A draw-out circuit breaker, at most 80 kg complete, stands in a cradle whose floor this is: it joins two walls, 329 apart, to the shelf, carries the racking drive, and passes 16 kN of short-circuit push forward to four M10 bolts. From the middle (x), the front beam's rear face (y) and the shelf (z), the bolts stand at x ±132.5, y 67 and 242; the walls' M6 screws at y 45/110/280, z 17; the beam's (282 wide without the ear that adds 7 at its right end, top at z 38) M5 at x/z -129/26, 131/13, 131/29; the lead screw's 16 mm bush at 0/21, a 4 mm rod at -41/21, a 14 mm crank at -95/21. Two brackets need M5 at x -72/-20/20, y 106 and 169, an interlock cam M5 at x -68, y 20/50, and 24 mm bush flanges stand 3 off the walls at y 203, z 26; 25,000 a year.

Floor, side flanges and front wall come from one sheet of 3 mm mild steel, blanked and folded, which suits 25,000 a year. Three shelf bolts take 16 / 3 = 5.3 kN each, as the fourth has a slot fore and aft; on 10 x 3 mm of hole edge that is 178 MPa, against a yield of 235. Plate of 5 mm would add about 1.8 kg.

The side flanges are 28 high and carry clinch nuts, because 3 mm of plate would hold only three turns of an M6 thread. The M5 holes are tapped straight into the plate. The front wall is as wide as the beam without its ear and ends level with its top, and its 16 mm hole is reamed for the bush.

Each flange is cut away for 98 mm, so that the cross shaft's bush flange can stand on the wall. The cut runs 10 into the floor, past the bend, and so ends in flat metal.

Two of the shelf holes are round, 11 mm. The other two are slots 11 x 17, one across and one fore and aft, which take up errors in the shelf's drilling.

The part in build123d (millimetres):

```python
"""Base. x runs from the middle and z up from the shelf; y = 0 lies 40 in front of the front beam's rear face, so each y here is 40 more than in the brief."""

from functools import cache
from math import acos, atan2, cos, degrees, dist, radians, sin, tan
from build123d import *

def span(middle, size):
    return (middle - size / 2, middle + size / 2)


def polar(centre, radius, angle):
    return (centre[0] + radius * cos(radians(angle)), centre[1] + radius * sin(radians(angle)))


def heading(p, q):
    return degrees(atan2(q[1] - p[1], q[0] - p[0]))


O = (0, 0)
SIDES = (-1, 1)
PLATE = 3
BEND = 3
CLEAR = {3: 3.4, 4: 4.5, 5: 5.5, 6: 6.6, 8: 9, 10: 11}
CLINCH = {4: 5.4, 6: 8.7}
CRADLE_X = 167.5
CRADLE_IN = CRADLE_X - PLATE
CRADLE_FOOT = 66
BASE_FRONT, BASE_REAR, BASE_RIM = 40, 344, 28
MOUNT_X, MOUNT_Y, MOUNT_PITCH = 132.5, 107, 175  # four M10 on 265 x 175
BASE_SCREWS = [(y, 17) for y in (85, 150, 320)]
BEAM_X = 141
BEAM_Z = (2, 38)
SCREW_Z = 21
CRANK_X = -95
DIAL_X = -41
BEAM_SCREWS = [(-129, 26, 13), (131, 13, 31), (131, 29, 31)]  # x, z, y of the head's seat
CRANK_D = 14
NUT_TRAVEL = 56
NUT_Y = (46, 72)
MODULE = 2
PINION_TEETH = 18
SECTOR_TEETH = 40
PINION_R, SECTOR_R = MODULE * PINION_TEETH / 2, MODULE * SECTOR_TEETH / 2
CROSS_SHAFT = (243, 26)
SECTOR_WAY = 143
SECTOR = polar(CROSS_SHAFT, PINION_R + SECTOR_R, SECTOR_WAY)
BRACKET_Y = (NUT_Y[1] + NUT_TRAVEL + 3, 194)
BRACKET_SCREWS = [(x, 15) for x in (-72, -20, 20)]
INTERLOCK_SCREWS = [(-68, y) for y in (60, 90)]
CUT = Mode.SUBTRACT
AXES = {"x": (1, 0, 0), "y": (0, 1, 0), "z": (0, 0, 1)}


def point(axis, at, along):
    return {"x": (along, *at), "y": (at[0], along, at[1]), "z": (*at, along)}[axis]


def toward(axis, at, start, end):
    """A plane at start whose normal looks toward end."""
    return Plane(point(axis, at, start), x_dir=AXES["y" if axis == "x" else "x"], z_dir=Vector(AXES[axis]) * (end - start))


def rounds(axis, places, d, start, end, mode=Mode.ADD, draft=0):
    """Bosses or holes of diameter d at start; draft narrows them toward end."""
    length, foot = abs(end - start), (Align.CENTER, Align.CENTER, Align.MIN)
    with Locations([toward(axis, at, start, end).location for at in places]):
        if draft:
            Cone(d / 2, d / 2 - length * tan(radians(draft)), length, align=foot, mode=mode)
        else:
            Cylinder(d / 2, length, align=foot, mode=mode)


def holes(axis, places, d, start, end, draft=0):
    rounds(axis, places, d, start, end, CUT, draft)


def prism(sketch, axis, start, end, mode=Mode.ADD):
    plane = {"x": Plane.YZ, "y": Plane.XZ, "z": Plane.XY}[axis]
    extrude(Pos(point(axis, O, start)) * (plane * sketch), end - start, dir=AXES[axis], mode=mode)


def outline(*corners):
    """A polygon of corners (u, v), or (u, v, radius) where they are rounded."""
    if sum(p[0] * q[1] - q[0] * p[1] for p, q in zip(corners, corners[1:] + corners[:1])) < 0:
        corners = corners[::-1]
    with BuildSketch(mode=Mode.PRIVATE) as sketch:
        Polygon(*[c[:2] for c in corners], align=None)
        for corner in corners:
            if corner[2:]:
                fillet(sketch.vertices().sort_by_distance((*corner[:2], 0))[0], corner[2])
    return sketch.sketch


def lever(*eyes):
    """A chain of round eyes (centre, radius) with straight flanks between them."""
    with BuildSketch(mode=Mode.PRIVATE) as sketch:
        for (p, a), (q, b) in zip(eyes, eyes[1:]):
            way, flank = heading(p, q), degrees(acos((a - b) / dist(p, q)))
            with BuildLine():
                ThreePointArc(polar(p, a, way + flank), polar(p, -a, way), polar(p, a, way - flank))
                Line(polar(p, a, way - flank), polar(q, b, way - flank))
                ThreePointArc(polar(q, b, way - flank), polar(q, b, way), polar(q, b, way + flank))
                Line(polar(q, b, way + flank), polar(p, a, way + flank))
            make_face()
    return sketch.sketch


def folded(path, t=PLATE, radius=BEND):
    """The section of a sheet that lies to the left of path, with bends of that inside radius."""
    ways = [heading(p, q) for p, q in zip(path, path[1:])]
    near, far = [path[0]], [polar(path[0], t, ways[0] + 90)]
    for p, before, after in zip(path[1:], ways, ways[1:]):
        turn = (after - before + 180) % 360 - 180
        near.append((*p, radius + t * (turn > 0)))
        far.append((*polar(p, t / cos(radians(turn / 2)), before + turn / 2 + 90), radius + t * (turn < 0)))
    return outline(*near, path[-1], polar(path[-1], t, ways[-1] + 90), *far[::-1])


def slot(p, q, width):
    return lever((p, width / 2), (q, width / 2))


def window(u, v, radius):
    return outline(*[(u[i], v[j], radius)[:3 if radius else 2] for i, j in ((0, 0), (1, 0), (1, 1), (0, 1))])


BUSHES = {10: (16, 8, 22), 12: (18, 8, 24), 16: (22, 16, 28), 20: (26, 15, 32)}


@cache
def make_base():
    start = CRADLE_FOOT
    with BuildPart() as base:
        prism(folded([(-CRADLE_IN, BASE_RIM), (-CRADLE_IN, 0), (CRADLE_IN, 0), (CRADLE_IN, BASE_RIM)]), "y", start, BASE_REAR)
        prism(folded([(BASE_FRONT, BEAM_Z[1]), (BASE_FRONT, 0), (start, 0)]), "x", -BEAM_X, BEAM_X)
        for side in SIDES:
            prism(window(span(side * CRADLE_IN, 20), (SECTOR[0] - 30, CROSS_SHAFT[0] + 22), 3), "z", 0, BASE_RIM, CUT)
        holes("x", BASE_SCREWS, CLINCH[6], -CRADLE_IN, CRADLE_IN)
        rear = MOUNT_Y + MOUNT_PITCH
        holes("z", [(-MOUNT_X, MOUNT_Y), (MOUNT_X, rear)], CLEAR[10], 0, PLATE)
        prism(slot((MOUNT_X - 3, MOUNT_Y), (MOUNT_X + 3, MOUNT_Y), CLEAR[10]), "z", 0, PLATE, CUT)
        prism(slot((-MOUNT_X, rear - 3), (-MOUNT_X, rear + 3), CLEAR[10]), "z", 0, PLATE, CUT)
        holes("z", [(x, at + y) for at in BRACKET_Y for x, y in BRACKET_SCREWS] + INTERLOCK_SCREWS, 5, 0, PLATE)
        for x, d in ((0, BUSHES[10][0]), (DIAL_X, 4.3), (CRANK_X, CRANK_D + 0.4)):
            holes("y", [(x, SCREW_Z)], d, BASE_FRONT, BASE_FRONT + PLATE)
        holes("y", [(x, z) for x, z, _ in BEAM_SCREWS], 5, BASE_FRONT, BASE_FRONT + PLATE)
    return base.part


result = make_base()
```
